This is the fixed rear face of a belt guard on a shredder's deck, between the motor and reducer on one side and their pulleys on the other. It stays when the hood is lifted off; the pulleys are fitted after it.

From the guard's middle at deck level, x toward the reducer:
- torque limiter's neck at the reducer: 105 across, at x = 549.5, 360 up; only 10 mm is free there between reducer and pulley
- motor pulley's neck: 105 across, at x = -637.5, 370 up; it slides 55 inward and 30 outward with the motor
- motor's end face: 170 across, round the same axis and sliding with it, 3 mm behind the sheet
- slot cover's M6 screws: x = -497.5 and -457.5, 370 up
- deck cleat behind: M8 threads at x = 0, ±390 and ±780, 12.5 up
- hood cleat in front: M8 threads at x = 0 and ±390, 555.5 up
- hood inside: 1,601 wide, 568 high, top corners of radius 273.

Keep 5 mm round both necks. Dust and damp; 80 a year.

With 10 mm free at the reducer, the back is a flat 2 mm sheet of DC01, laser-cut and powder-coated against the damp. Cleats at foot and top hold it, so it needs no folds.

It measures 1,595 x 565 with top corners of radius 270, which leaves 3 mm to the hood all round. The hood can then be lowered over it without catching.

The limiter's neck runs in a 115 hole, 5 mm clear. The motor's neck moves, so its opening is a slot 115 high whose end centres are 85 apart, the full 55 + 30 of travel. A round hole would stop the motor from being slid in for a new belt. At least 50 mm of sheet remains between slot and rounded corner.

The M8 holes are slots 9 x 12, which take up the tolerances of two separately welded cleats. Two 8.65 holes take M6 clinch nuts for the slot cover, because 2 mm of sheet is too thin for a thread.

These nuts stand 4 mm out behind the sheet, where the motor's end face is only 3 mm away. At the brief's places, x = -497.5 and -457.5, they would stop the motor 5.5 mm short of its 55 inward: at full travel the nearer nut's edge would lie 140 - 55 - 5.5 = 79.5 from the motor's axis, inside the face's radius of 85. Both holes therefore lie 10 mm nearer the reducer, at x = -487.5 and -447.5, which leaves 150 - 55 - 5.5 - 85 = 4.5 mm between nut and motor. The slot cover's designer is asked to move the cover's one long slot 10 mm the same way.

The model, in CadQuery:

```python
"""Guard back."""

import cadquery as cq

DECK_Z = 1220
TUBE = 100
SILL_H = 75
HEAD_H = 570
HEAD_Z = DECK_Z + SILL_H
AXIS_Z = HEAD_Z + HEAD_H / 2
SHAFT_X = 175
INPUT_REACH = 437
MOTOR_X = 575
MOTOR_H = 225
SLIDE_T = 45
RAIL_H = TUBE + SLIDE_T
MOTOR_Z = DECK_Z + RAIL_H + MOTOR_H
PULLEY_HUB_D = 105
BELT_SLACKEN, BELT_TIGHTEN = 55, 30  # the motor slides in to lay a new belt on, and out as it stretches
BELT_TAKE_UP, SLOT_MIDDLE = BELT_SLACKEN + BELT_TIGHTEN, (BELT_SLACKEN - BELT_TIGHTEN) / 2
INPUT_X = SHAFT_X + INPUT_REACH
SHEET = 2
GUARD_X0 = -740
GUARD_X1 = 865
GUARD_H = 570
GUARD_R = 275
GUARD_L = GUARD_X1 - GUARD_X0
GUARD_X = (GUARD_X0 + GUARD_X1) / 2
CLEAT_H = 25
GUARD_PLAY = 3
GUARD_SCREWS_X = [(k - 2) * 390 for k in range(5)]
TOP_CLEAT_Z = GUARD_H - SHEET - CLEAT_H / 2
TOP_CLEAT_SCREWS = [(x, TOP_CLEAT_Z) for x in GUARD_SCREWS_X[1:-1]]  # they tie the guard's back to its hood
SHAFT_GAP = 5  # between a guard and what turns in it
NECK_HOLE = PULLEY_HUB_D + 2 * SHAFT_GAP
SLOT_COVER_SCREWS = [(150, 0), (190, 0)]  # from the motor's axis; the motor's end face clears their clinch nuts when it is slid in
CLINCH_HOLE = {5: 6.35, 6: 8.65}
CLEAR = {4: 4.5, 5: 5.5, 6: 6.6, 8: 9, 10: 11, 12: 13.5, 16: 17.5, 20: 22}

inset = SHEET + GUARD_PLAY
x, z = -MOTOR_X - GUARD_X, MOTOR_Z - DECK_Z

back = (
    cq.Workplane("XY")
    .box(GUARD_L - 2 * inset, GUARD_H - inset, SHEET, centered=(True, False, False))
    .edges("|Z")
    .edges(">Y")
    .fillet(GUARD_R - inset)
    .faces(">Z")
    .workplane(origin=(0, 0, 0))
    .pushPoints([(sx, CLEAT_H / 2) for sx in GUARD_SCREWS_X] + TOP_CLEAT_SCREWS)
    .slot2D(GUARD_PLAY + CLEAR[8], CLEAR[8])
    .cutThruAll()
    .pushPoints([(INPUT_X - GUARD_X, AXIS_Z - DECK_Z)])
    .hole(NECK_HOLE)
    .pushPoints([(x + u, z + v) for u, v in SLOT_COVER_SCREWS])
    .hole(CLINCH_HOLE[6])
    .pushPoints([(x + SLOT_MIDDLE, z)])
    .slot2D(BELT_TAKE_UP + NECK_HOLE, NECK_HOLE)
    .cutThruAll()
)

result = back
```
